The robot has a dark band round its waist, and this is the flat panel on one side of it. 150 a year, indoors.

Measure x from the robot's centre toward its back, and z from the floor. The white shells leave an opening from x −75 to 186 and z 742 to 882, and stand outside the panel's face. The panel may run up to 20 behind them above and below, and 5 behind the band's front piece at x −75. Frame tabs with M4 threads lie behind it at x −55 and 125, z 732 and 892.

A depth camera, 100 × 30 with corners of radius 7, is centred at x 45, z 765, and comes flush with the panel. The fan also draws air through here: give it at least 40 cm² of holes, none wide enough for a finger. The electronics behind shouldn't catch the eye.

Everything here is flat, so it is one laser-cut sheet, 3 mm tinted acrylic. The tint hides the electronics, and the laser leaves a clean edge on every hole without further work.

The panel is 262 × 178. It runs 19 behind the shells above and below, which puts all four Ø5 screw holes out of sight, and 5 behind the front piece. At the back it ends 4 short of the opening.

The camera looks through an open window of 102 × 32, 1 mm larger all round, and not through the tint. Above it are 99 holes of Ø8 in six staggered rows. They give 50 cm² for air and are too small for an adult's finger. At a pitch of 12, there is 4 mm of acrylic between neighbours. The rows get shorter toward the bottom.

The part in CadQuery (millimetres):

```python
"""Band side. Tinted side of the band: a perforated field above, the depth camera's window below.

Drawn lying flat, outer face up: x is the robot's x, and y is the height above z 812.
"""

import math
import cadquery as cq

PLASTIC = 3
SHELL_HOLE = 5
BAND_Z = 812
BAND_END_X = 186
BAND_JOINT_X = -75
BAND_SCREW_X = (-55, 125)
BAND_SCREW_Z = (732, 892)
DEPTH_CAMERA, DEPTH_CAMERA_AT = (100, 30, 25), (45, 765)
GRILLE_D, GRILLE_PITCH, GRILLE_X, GRILLE_Z, GRILLE_ROWS = 8, 12, -64, 872, (18, 17, 17, 16, 16, 15)


def sin(angle):
    return math.sin(math.radians(angle))


BAND_SIDE_X, BAND_SIDE_Z = (BAND_JOINT_X - 5, BAND_END_X - 4), (BAND_SCREW_Z[0] - 9, BAND_SCREW_Z[1] + 9)

side = (
    cq.Workplane("XY")
    .center(sum(BAND_SIDE_X) / 2, sum(BAND_SIDE_Z) / 2 - BAND_Z)
    .rect(BAND_SIDE_X[1] - BAND_SIDE_X[0], BAND_SIDE_Z[1] - BAND_SIDE_Z[0])
    .extrude(PLASTIC)
    .edges("|Z")
    .fillet(3)
)
window = (
    cq.Workplane("XY")
    .center(DEPTH_CAMERA_AT[0], DEPTH_CAMERA_AT[1] - BAND_Z)
    .rect(DEPTH_CAMERA[0] + 2, DEPTH_CAMERA[1] + 2)
    .extrude(PLASTIC)
    .edges("|Z")
    .fillet(7)
)
grille = (
    cq.Workplane("XY")
    .pushPoints([(GRILLE_X + (k + row % 2 / 2) * GRILLE_PITCH, GRILLE_Z - BAND_Z - row * GRILLE_PITCH * sin(60)) for row, count in enumerate(GRILLE_ROWS) for k in range(count)])
    .circle(GRILLE_D / 2)
    .extrude(PLASTIC)
)
screws = (
    cq.Workplane("XY")
    .pushPoints([(x, z - BAND_Z) for x in BAND_SCREW_X for z in BAND_SCREW_Z])
    .circle(SHELL_HOLE / 2)  # behind the shells
    .extrude(PLASTIC)
)

result = side.cut(window).cut(grille).cut(screws)
```
